The filter basket of a pool robot drops in from above, over the suction slot. Datum: centre of its underside, on the hull's rests; Y rearward, Z up.

- Suction throat: 175.6 × 25.6 mm outside, corner radius 8, centred at Y −27, rising to Z 5.
- Guides: 245 mm apart at the bottom, 247 at Z 37. The opening above is 264 mm wide and starts at Y −56. Hull columns 18 mm across stand at X ±128, Y 54, up to Z 86; a boss 9 mm across goes on from each to Z 103.
- Cover, a separate part: rests on the rim at Z 130. At the middle of each end a clip 17 mm wide catches at X ±126, 9.7 mm below the rim.
- Flap over the inlet: four 3 mm pegs at X ±20 and ±60.
- Dirt: hold 2 litres, keep back 0.2 mm, pass pieces 10 mm thick, and let none fall back when the pump stops.
- Flow 250 L/min; suction 3 kPa when clogged; 30 N when lifted out full.
- The mould may have four slides. Pool water; 20,000 a year.

Polypropylene shrugs off chlorine and is light, so the frame is moulded in it, over four panels of polyester cloth. The cloth lies flush with the inner faces, where no ledge holds dirt.

The body is 244 × 98 mm at the bottom and widens by 1° upward. That is draft for the mould, and it makes the basket easy to drop between its guides. Walls are 2.4 mm.

Twenty-eight windows, 51 mm high, give about 520 cm² of cloth. The bars between them keep each piece of cloth small when it clogs. The windows face four ways, so each wall takes one slide, which uses up all four.

Without ribs, the long walls would be too weak for the pump when the cloth is clogged. At 3 kPa each upright bar between their windows, 5 × 2.4 mm and 108 mm long, carries a strip 44 mm wide and would be bent to about 40 MPa; polypropylene yields at about 30. So each of these eight bars has a rib outside, as wide as the bar and 2.5 mm deep, in line with the rim. That brings the stress down to about 10 MPa, and the same slides shape it. The end walls hold without ribs: the one upright bar in each would see 33 MPa alone, but it leans on a crossbar only 67 mm long, which takes about 7 N from it and is bent to about 20 MPa.

A chimney fits over the throat with nearly 0.6 mm of play a side, so sand can slip past the cloth there. When the basket lies hard against one side, the gap opposite is 1.1 mm, over five times the 0.2 mm that must be kept back. So the hull's designer is asked for a frame of soft EPDM sheet, 0.4 mm thick, glued on the throat's rim and reaching 1.2 mm out all round. The chimney folds it down into the gap as the basket drops, and its play leaves room for the sheet. On the tight side the sheet takes up 0.4 mm, so the gap opposite is about 0.7 mm, which a reach of 1.2 mm closes. Until the hull has this frame, sand gets past. The chimney rises to Z 30. The first half litre of dirt settles below its inlet of 166 × 18 mm, and the flap shuts that. About 2.8 litres remain.

The rim stands out 2.5 mm as a stiffener. Three short ribs under it at each end give the cover's clip its hold.

CAD program (CadQuery, mm):

```python
"""Basket. Moulded over its four panels of mesh. Its chimney drops over the intake's throat."""

import math
import cadquery as cq

SIDES = {1: "left", -1: "right"}
WALL, DRAFT = 3.0, 1.0
INTAKE_W = 170.0
INTAKE_L = 20.0
INTAKE_Y = 60.0
BASKET, BASKET_Y, BASKET_Z, BASKET_WALL, MESH_T = (244.0, 98.0, 10.0), 87.0, (28.0, 158.0), 2.4, 0.4
MESH_R = 2.0
CLIP_DROP = 9.5
CHIMNEY_TOP, INLET_PEGS, PANE_Z = 58.0, (-60, -20, 20, 60), ((40, 91), (97, 148))


def tan(degrees):
    return math.tan(math.radians(degrees))


def rounded(w, l, r, grow=0.0, at=(0, 0)):
    return cq.Sketch().push([at]).rect(w + 2 * grow, l + 2 * grow).reset().vertices().fillet(r + grow)


def prism(sketch, root, tip, draft=DRAFT):
    """The face, drawn from height root to height tip; it narrows on the way."""
    solid = cq.Workplane("XY").placeSketch(sketch).extrude(abs(tip - root), taper=draft)
    if tip < root:
        solid = solid.mirror("XY")
    return solid.translate((0, 0, root))


def rib(xs, ys, root, tip, draft=0.6):
    (x0, x1), (y0, y1) = sorted(xs), sorted(ys)
    sketch = cq.Sketch().push([((x0 + x1) / 2, (y0 + y1) / 2)]).rect(x1 - x0, y1 - y0).reset()
    return prism(sketch, root, tip, draft)


BASKET_H = BASKET_Z[1] - BASKET_Z[0]
BASKET_FLARE = BASKET_H * tan(DRAFT)
CLIP_X = BASKET[0] / 2 + BASKET_FLARE + 2.6
INLET_Y = INTAKE_Y - BASKET_Y
INLET_HINGE = INLET_Y - 9


def basket_body(inset):
    return prism(rounded(*BASKET, BASKET_FLARE - inset), BASKET_H, inset)


def chimney(grow):
    return prism(rounded(INTAKE_W, INTAKE_L, 5, WALL + 0.4 + grow, (0, INLET_Y)), 0, CHIMNEY_TOP - BASKET_Z[0] - BASKET_WALL + grow)


def basket_walls():
    """Each wall's place at the basket's bottom edge, with y up the wall and z outward; its mesh's width; the middles and the width of its panes."""
    long, short = (BASKET[1] / 2, 222, range(-88, 89, 44), 39), (BASKET[0] / 2, 76, (-18, 18), 31)
    walls = []
    for a, (half, *rest) in zip((0, 90, 180, 270), (long, short, long, short)):
        turn = cq.Location((0, 0, 0), (0, 0, 1), a)
        lean = cq.Location((0, -half, 0), (1, 0, 0), 90 + DRAFT)
        walls.append((turn * lean, *rest))
    return walls


MESH_SPAN = (PANE_Z[0][0] - 3 - BASKET_Z[0], PANE_Z[1][1] + 3 - BASKET_Z[0])


def mesh(width):
    sketch = rounded(width, MESH_SPAN[1] - MESH_SPAN[0], MESH_R, at=(0, sum(MESH_SPAN) / 2))
    return prism(sketch, -BASKET_WALL, -BASKET_WALL + MESH_T, 0)


top = CHIMNEY_TOP - BASKET_Z[0]
basket = (
    basket_body(0)
    .union(prism(rounded(*BASKET, BASKET_FLARE + 2.5), BASKET_H, BASKET_H - 2.5, 0))
    .cut(basket_body(BASKET_WALL))
    .union(chimney(BASKET_WALL))
)

# A rib outside each upright bar of the long walls, in line with the rim, bears the pump's pull on clogged cloth
for place, *_ in basket_walls()[::2]:
    for x in range(-66, 67, 44):
        bar = rib((x - 2.5, x + 2.5), (MESH_SPAN[0], BASKET_H - 1), -1, 2.5, 2)
        basket = basket.union(bar.val().moved(place))

# The ribs that the cover's clips catch under
for s in SIDES:
    for y in (-6, 0, 6):
        basket = basket.union(
            rib((s * (BASKET[0] / 2 + 1.5), s * (CLIP_X - 0.12)), (y - 0.9, y + 0.9), BASKET_H - 1, BASKET_H - CLIP_DROP)
        )

pegs = (
    cq.Workplane("XY", origin=(0, 0, top - 3))
    .pushPoints([(x, INLET_HINGE) for x in INLET_PEGS])
    .circle(1.5)
    .extrude(3)
)
basket = (
    basket.cut(chimney(0))
    .cut(prism(rounded(INTAKE_W - 4, 18, 4, at=(0, INLET_Y + 3.5)), top - 3, top, 0))
    .cut(pegs)
)

for place, mesh_width, middles, width in basket_walls():
    for x in middles:
        for a, b in PANE_Z:
            pane = prism(rounded(width, b - a, 3, at=(x, (a + b) / 2 - BASKET_Z[0])), 0.5, -BASKET_WALL - 0.01, 5)
            basket = basket.cut(pane.val().moved(place))
    basket = basket.cut(mesh(mesh_width).val().moved(place))

result = basket
```
